This link turns the rotation of a small crank into the rocking of a bellows pump, 224 times a minute with about 1.5 N. On the crank's face, 3 mm from its axis, stands a steel sleeve of 3.95 mm diameter with 2.1 mm of length free under an 8 mm head. The pump's end is an upright stainless wire of 2.0 mm, which rises 3.4 mm above that same face and, at mid-swing, stands 31.9 mm from the crank's axis. Both pins are parallel. Sound matters, as the movement sits under singing birds. One per product, 300 a year.

Force is no issue here: 1.5 N on the wire's 2 × 2 mm bearing is 0.4 MPa. Quiet running and wear decide, so I choose brass against the two steel pins.

The link is flat, laser-cut from 2 mm sheet. That leaves 0.1 mm of play under the sleeve's head. Its eyes are 31.9 mm apart, equal to the distance from crank axis to pump at mid-swing, so the pump rocks evenly to both sides.

The eye on the crank turns fully, so it's reamed to 4.0 mm, with 0.05 mm of play. The other only rocks, and a drilled 2.1 mm hole will do. The outline tapers from 7.5 to 5.5 mm, with at least 1.7 mm of brass round each hole.

The part in CadQuery (millimetres):

```python
"""Pump link."""

import math
import cadquery as cq

BARREL_AT = (17, -2)
BARREL_GEAR, SECOND_PINION = (0.5, 112, -0.3), (0.5, 14, 0.3)  # module, teeth, shift
SECOND_WHEEL, CRANK_PINION = (0.4, 84, -0.3), (0.4, 12, 0.3)
SECOND_WAY = 85
CRANK_WAY = 150
CRANK_R = 3
LINK_T = 2
BELLOWS_AT = (-28, -18, 23)
ARM_REACH = 50


def sin(a):
    return math.sin(math.radians(a))


def cos(a):
    return math.cos(math.radians(a))


def polar(r, a, centre=(0, 0)):
    return (centre[0] + r * cos(a), centre[1] + r * sin(a))


def way(a, b):
    return math.degrees(math.atan2(b[1] - a[1], b[0] - a[0]))


def pitch_radius(gear):
    return gear[0] * gear[1] / 2


SECOND_AT = polar(pitch_radius(BARREL_GEAR) + pitch_radius(SECOND_PINION), SECOND_WAY, BARREL_AT)
CRANK_AT = polar(pitch_radius(SECOND_WHEEL) + pitch_radius(CRANK_PINION), CRANK_WAY, SECOND_AT)

ARM_AT = (BELLOWS_AT[0], BELLOWS_AT[1] + ARM_REACH)
CRANK_PIN_WAY = way(CRANK_AT, ARM_AT) - 87
CRANK_PIN = polar(CRANK_R, CRANK_PIN_WAY, CRANK_AT)
LINK_L = math.dist(CRANK_PIN, ARM_AT)

CRANK_END_R, ARM_END_R = 3.75, 2.75
tangent = math.degrees(math.acos((CRANK_END_R - ARM_END_R) / LINK_L))

link = (
    cq.Workplane("XY")
    .moveTo(*polar(CRANK_END_R, -tangent))
    .lineTo(*polar(ARM_END_R, -tangent, (LINK_L, 0)))
    .threePointArc((LINK_L + ARM_END_R, 0), polar(ARM_END_R, tangent, (LINK_L, 0)))
    .lineTo(*polar(CRANK_END_R, tangent))
    .threePointArc((-CRANK_END_R, 0), polar(CRANK_END_R, -tangent))
    .close()
    .extrude(LINK_T)
    .faces(">Z")
    .workplane(origin=(0, 0, 0))
    .hole(2 * 2)
    .pushPoints([(LINK_L, 0)])
    .hole(2 * 1.05)
)

result = link
```
